- Upper casing of a turbomolecular pump: joins it to the chamber and presses its stator stack together.
- Datum: the shoulder of the base below.
- Base: spigot 131.92, 9.5 high, with a 3 mm O-ring in a groove from 3.7 to 7.5; six M5 threads, 10 deep, on a 144 circle.
- Stack: rings 125.8 outside and 121.5 inside, from 9.5 up to 107.5. It must be clamped by the housing's screws.
- Rotor: 120 across, up to 106.5.
- Chamber: ISO-K 160 flange, 180 × 12, recess 153 × 4.5, claw groove behind. Some users fit a collar flange on a retaining ring in the rim. Inlet face at most 149 up.
- Air pressure presses base and housing together with about 1.4 kN.
- High vacuum inside, bake-out at 80 °C; it must come off a stuck seal at overhaul.
- 1,000 a year.

The screws must load the stack, so nothing else may stop the housing. A shoulder inside the 126 bore lands on the top ring while the lower end still hangs 1.5 mm above the base. The O-ring seals on the 132 bore, which opens to 134 at its mouth to lead the ring in.

It is turned from 6061, left bare for the vacuum.

- The bolting rim is 15 thick, so an M5 × 25 screw reaches 8.5 into the base.
- Above it the outside drops to a 134 waist. This leaves 0.75 beside the screw heads, and its 33.5 height lets in a screw 30 long overall. The wall there is 4.
- Two M5 threads in the rim take screws that jack the housing off its seal.
- Above the stack the bore opens from 121.5 to 150 toward the inlet.
- Claw groove and retaining-ring groove are turned into the flange.

CAD program (build123d, mm):

```python
"""Housing. Its z starts at its lower end, 1.5 above the base's shoulder.
HOUSING_Z and STACK_Z are heights above the pump's floor, which lies 120.5 below that shoulder."""

from collections import namedtuple
from itertools import accumulate
from build123d import *

CLEAR = {2.5: 2.9, 3: 3.4, 4: 4.5, 5: 5.5, 8: 9}
SLIP = 0.04
EDGE = 0.5
BODY_D, JOINT_EDGE = 155, 1.5
RIB_PITCH, RIB_R, RIB_DEPTH = 9, 2.5, 1.8
HOUSING_RIBS = [8.5, *(65 + RIB_PITCH * k for k in range(4))]
HOUSING_Z, HOUSING_H, BOLTING_H = 122, 119, 15
WAIST_D, WAIST_TOP, BAND_FOOT, BAND_TOP = 134, 48.5, 59, 100
FLANGE_D, FLANGE_T, RECESS_D, RECESS_H = 180, 12, 153, 4.5
CLAW_IN, CLAW_OUT, CLAW_H, CLAW_R = 165, 175, 2, 1.5
SNAP_R, SNAP_DROP = 1.5, 5  # groove for the retaining ring of a collar flange
FUNNEL_D, LIP_H, LEAD_IN = 150, 3, 2
HOUSING_CIRCLE = 144
HOUSING_BOLTS = PolarLocations(HOUSING_CIRCLE / 2, 6)
JACKS = PolarLocations(HOUSING_CIRCLE / 2, 2, 30)  # two of the screws, put in here, push the housing off its seal
SPIGOT_D = 132
SPIGOT_H = 9.5
Vanes = namedtuple("Vanes", "count angle sheet spoke slot tip")
Stage = namedtuple("Stage", "pitch hub blades blade_angles blade_h blade_t vanes")
LOWER = Stage(pitch=8.5, hub=85, blades=30, blade_angles=(26, 17), blade_h=4, blade_t=(0.7, 0.5), vanes=Vanes(25, 20, 0.5, 1.2, 0.6, 59))
MIDDLE = Stage(pitch=11, hub=70, blades=32, blade_angles=(34, 19), blade_h=5, blade_t=(0.7, 0.5), vanes=Vanes(22, 30, 0.5, 1.2, 0.6, 59))
UPPER = Stage(pitch=17, hub=40, blades=14, blade_angles=(57, 24), blade_h=9, blade_t=(1.2, 0.5), vanes=Vanes(12, 25, 1, 2.4, 1, 57))
STAGES = [LOWER] * 4 + [MIDDLE] * 2 + [UPPER] * 2
STACK_Z = 138
*STAGE_Z, STACK_TOP_Z = accumulate((stage.pitch for stage in STAGES), initial=STACK_Z)
SPACER_D = 126
SPACER_BORE = 121.5
UP = (Align.CENTER, Align.CENTER, Align.MIN)


def half_section(*corners):
    """The outline of a turned piece, as (diameter, height)."""
    Polygon(*[(d / 2, z) for d, z in corners], align=None)


def rib_grooves(heights):
    with Locations(*[(BODY_D / 2 - RIB_DEPTH + RIB_R, z) for z in heights]):
        Circle(RIB_R, mode=Mode.SUBTRACT)


def on(face, pattern):
    return [face.location * place for place in pattern]


def above(pattern, z):
    return on(Plane.XY.offset(z), pattern)


back, floor, shoulder = HOUSING_H - FLANGE_T, HOUSING_H - RECESS_H, STACK_TOP_Z - HOUSING_Z
with BuildPart() as housing:
    with BuildSketch(Plane.XZ) as wall:
        half_section(
            (SPIGOT_D + LEAD_IN, 0), (BODY_D - 2 * JOINT_EDGE, 0), (BODY_D, JOINT_EDGE), (BODY_D, BOLTING_H),
            (WAIST_D, BOLTING_H), (WAIST_D, WAIST_TOP), (BODY_D, BAND_FOOT), (BODY_D, BAND_TOP),
            (CLAW_IN, back), (CLAW_IN, back + CLAW_H), (CLAW_OUT, back + CLAW_H), (CLAW_OUT, back),
            (FLANGE_D - 2 * EDGE, back), (FLANGE_D, back + EDGE),
            (FLANGE_D, HOUSING_H - EDGE), (FLANGE_D - 2 * EDGE, HOUSING_H),
            (RECESS_D, HOUSING_H), (RECESS_D, floor), (FUNNEL_D, floor),
            (SPACER_BORE, shoulder + LIP_H), (SPACER_BORE, shoulder), (SPACER_D, shoulder),
            (SPACER_D, SPIGOT_H), (SPIGOT_D, SPIGOT_H), (SPIGOT_D, LEAD_IN))
        fillet(wall.vertices().filter_by(lambda at: at.X > BODY_D / 2 and abs(at.Y - back - CLAW_H) < SLIP), CLAW_R)
        rib_grooves(HOUSING_RIBS)
        with Locations((FLANGE_D / 2, HOUSING_H - SNAP_DROP)):
            Circle(SNAP_R, mode=Mode.SUBTRACT)
    revolve()
    with Locations(above(HOUSING_BOLTS, 0)):
        Cylinder(CLEAR[5] / 2, BOLTING_H, align=UP, mode=Mode.SUBTRACT)
    with JACKS:
        Cylinder(5 / 2, BOLTING_H, align=UP, mode=Mode.SUBTRACT)

result = housing.part
```
